- End wall of an electronics box; it carries the heat sink of the motor's braking resistor.
- Datum: the outer face of the box's back wall (x = 0), at mid-height (y = 0).
- A channel of 1.5 mm sheet wraps back, top and bottom, 227 mm high inside. Its M4 screws enter at x = 25 and 140 mm from above and below.
- The lid lies at x = 164 mm, with M4 screws at y = ±90 mm.
- Heat sink: 76 x 206 mm, outside, centred at x = 125, y = 8 mm. It has M4 screws at ±97 mm along y, and the resistor on it at ±86 mm.
- Resistor leads pass at (125, 78) in an 8 mm sleeve. An earth screw in the sink's back, at (138, 96), is reached from inside the box.
- Heat: about 25 W on average; the resistor is rated for 100 W.
- 150 a year.

Screws enter this wall from three edges, so thickness comes first. At 8 mm, an M4 thread in the middle of the edge has 2 mm of metal on either side, and no brackets are needed. Aluminium 6061-T6 keeps the plate light and helps to spread the resistor's heat.

The outline is laser cut to 162.5 x 227 mm, which fills the channel. Two 3 mm corners clear the bends of the sheet.

Six M4 threads, 11 mm deep, go into the edges, and five go through the face: four for sink and resistor, and one for the wall's own earth. An 8 mm hole takes the lead sleeve, and a 14 mm hole lets a hex key and earth lug reach the sink's back.

The drilled end of the upper edge thread at x = 140 mm breaks into that 14 mm hole. The box screw enters only 8.5 mm and stops 2 mm short of it.

This wall has an earth point of its own. The earth screw in the sink bonds only the sink; the wall's paint and the sink's anodising leave no sure path between them, and the resistor's leads pass through the wall at over 300 V. So the fifth M4 thread goes through the face at (110, 96), with a 12 mm circle free of paint on the inside for a toothed washer and an earth lug. An M4 x 6 screw holds them, and stops 3 mm short of the sink. The designer of the box's wiring is asked for screw, washer and lug, and for a lead from them to the box's earth stud, like the sink's.

CAD program (CadQuery, mm):

```python
"""Sink end."""

import cadquery as cq

END_PLATE_T = 8
BOX_DEPTH = 164
BOX_LOW = -146
BOX_HIGH = 84
BOX_T = 1.5
BOX_H = BOX_HIGH - BOX_LOW
BOX_SCREW_X, LID_SCREW_Y = (25, 140), (-90, 90)
SINK_X = 125
SINK_Y = 8
SINK_PITCH, RESISTOR_PITCH = 194, 172
SINK_EARTH_AT = (13, 88)  # on its back, reached from inside the box
WALL_EARTH_AT = (110, 96)  # the wall's own earth point; a 12 mm circle round it stays free of paint on the inside
PITCH = {3: 0.5, 4: 0.7, 5: 0.8, 6: 1, 8: 1.25, 10: 1.5, 12: 1.75, 16: 2}


def tapped(at, along, size, thread):
    """A tapped hole, drilled three pitches deeper than its thread."""
    pitch = PITCH[size]
    r = round(size - pitch + 0.01, 1) / 2
    depth = thread + 3 * pitch
    drill = (
        cq.Workplane("XZ")
        .polyline([(0, 0), (size / 2, 0), (size / 2, thread), (r, thread), (r, depth), (0, depth + 0.6 * r)])
        .close()
        .revolve(360, (0, 0, 0), (0, 1, 0))
    )
    return drill.val().moved(cq.Plane(origin=at, normal=along).location)


BOX_END_HALF = BOX_H / 2 - BOX_T
RESISTOR_LEAD_AT = (SINK_X, SINK_Y + 70)  # the leads leave under the resistor, out of reach
BOX_END_HOLES = [
    *(tapped((x, s * BOX_END_HALF, END_PLATE_T / 2), (0, -s, 0), 4, 11) for x in BOX_SCREW_X for s in (-1, 1)),
    *(tapped((BOX_DEPTH, y, END_PLATE_T / 2), (-1, 0, 0), 4, 11) for y in LID_SCREW_Y),
]
SINK_SCREWS = [(SINK_X, SINK_Y + s * pitch / 2) for pitch in (SINK_PITCH, RESISTOR_PITCH) for s in (-1, 1)]

part = (
    cq.Workplane("XY", origin=(BOX_T, 0, 0))
    .box(BOX_DEPTH - BOX_T, 2 * BOX_END_HALF, END_PLATE_T, centered=(False, True, False))
    .edges("|Z and <X")
    .fillet(3)
    .faces(">Z")
    .workplane(origin=(0, 0, 0))
    .pushPoints([WALL_EARTH_AT, *SINK_SCREWS])
    .hole(4)
    .pushPoints([RESISTOR_LEAD_AT])
    .hole(8)
    .pushPoints([(SINK_X + SINK_EARTH_AT[0], SINK_Y + SINK_EARTH_AT[1])])
    .hole(14)
)
for hole in BOX_END_HOLES:
    part = part.cut(cq.Workplane(obj=hole))

result = part
```
